Near the edge of an indoor robot's wooden deck, an ultrasonic ranger has to look outwards just above the surface, or just below it where the part hangs upside down. The ranger's board is 45 x 20 mm and 1.6 thick. Two cans, 16 mm across and 12 long, stand 28 mm apart on its front. M2 holes lie 20.5 mm to each side and 8 above its middle, a crystal stands 3 mm proud between them, and the lead plugs in straight from behind. Chair legs and shoes pass close by, so the cans shouldn't be the foremost thing. Thirty a year are needed.

Thirty small housings a year suit filament printing, in PETG, standing on the floor that screws to the deck. The front wall is 5 mm thick, so the 12 mm cans look out by 7. The floor runs 9 mm forward and ends 2 mm beyond them.

The can holes are 16.4 mm with a small lead-in at the back, and a pocket in the wall takes the crystal. Behind the wall the room is 45.4 mm wide. Its sides lie 2.2 mm from the screws' centres. The corners of an M2 nut reach 2.16 to 2.31 mm, and the screw can shift by 0.2 in its 2.4 mm hole, so a nut can slip round: hold each one with fine pliers from the open back while its screw is tightened.

The back is open for the plug. Two countersunk holes lie in the floor behind the wall, and the roof is notched 32 mm wide above them so that a screwdriver comes straight down before the ranger goes in.

The part in FreeCAD (millimetres):

```python
"""Ranger pod."""

import FreeCAD as App
import Part
from FreeCAD import Vector

SIDES = (-1, 1)
CLEAR_M2 = 2.4
CLEAR_M3 = 3.4
FIT = 0.2  # a side, round what sits in a routed or printed pocket
RANGER_W = 45
CAN_D = 16
CAN_X = 14
RANGER_Z = 12.5
RANGER_SCREWS = [(-20.5, 8), (20.5, 8)]
CAN_LEAD_IN = 0.4
RANGER_ROOM = RANGER_W + 2 * FIT  # the board's width with its play
CELL_W = 50
CELL_H = 26
ROOF_T = 2.4
POD_WALL, POD_DEPTH, POD_TOE, POD_SCREW_X = 5, 13, 9, 12
POD_SCREW_Y = (POD_WALL + POD_DEPTH) / 2
FRONT = Vector(0, -1, 0)


def around(middle, size):
    return middle - size / 2, middle + size / 2


def block(x, y, z):
    return Part.makeBox(x[1] - x[0], y[1] - y[0], z[1] - z[0], Vector(x[0], y[0], z[0]))


def sunk_holes(points, top, depth, d=CLEAR_M3, head=6.2):
    sink = (head - d) / 2
    holes = []
    for x, y in points:
        holes.append(Part.makeCylinder(d / 2, depth, Vector(x, y, top - depth)))
        holes.append(Part.makeCone(d / 2, head / 2, sink, Vector(x, y, top - sink)))
    return holes


def ranger_seat(wall, depth):
    """Holes for a ranger's cans, crystal and screws in a wall, and its room behind, open below."""
    seat = []
    for s in SIDES:
        back = Vector(s * CAN_X, wall, RANGER_Z)
        seat.append(Part.makeCylinder(CAN_D / 2 + FIT, wall + 1, back, FRONT))
        seat.append(Part.makeCone(CAN_D / 2 + FIT + CAN_LEAD_IN, CAN_D / 2 + FIT, CAN_LEAD_IN, back, FRONT))
    for x, y in RANGER_SCREWS:
        seat.append(Part.makeCylinder(CLEAR_M2 / 2, wall + 1, Vector(x, wall, RANGER_Z + y), FRONT))
    seat.append(block(around(0, 9), (wall - 3.5, wall), around(RANGER_Z + 7, 5)))
    seat.append(block(around(0, RANGER_ROOM), (wall, wall + depth),
                      around(RANGER_Z - ROOF_T / 2, 2 * (RANGER_Z + 1) - ROOF_T)))
    return seat


pod = block(around(0, CELL_W), (0, POD_DEPTH), (0, CELL_H))
pod = pod.cut(ranger_seat(POD_WALL, POD_DEPTH))
pod = pod.fuse(block(around(0, CELL_W), (-POD_TOE, POD_DEPTH), (0, ROOF_T))).removeSplitter()
pod = pod.cut(block(around(0, 2 * POD_SCREW_X + 8), (POD_WALL, POD_DEPTH), (CELL_H - ROOF_T - 1, CELL_H)))
pod = pod.cut(sunk_holes([(s * POD_SCREW_X, POD_SCREW_Y) for s in SIDES], ROOF_T, ROOF_T))

result = pod.removeSplitter()
Part.show(result)
```
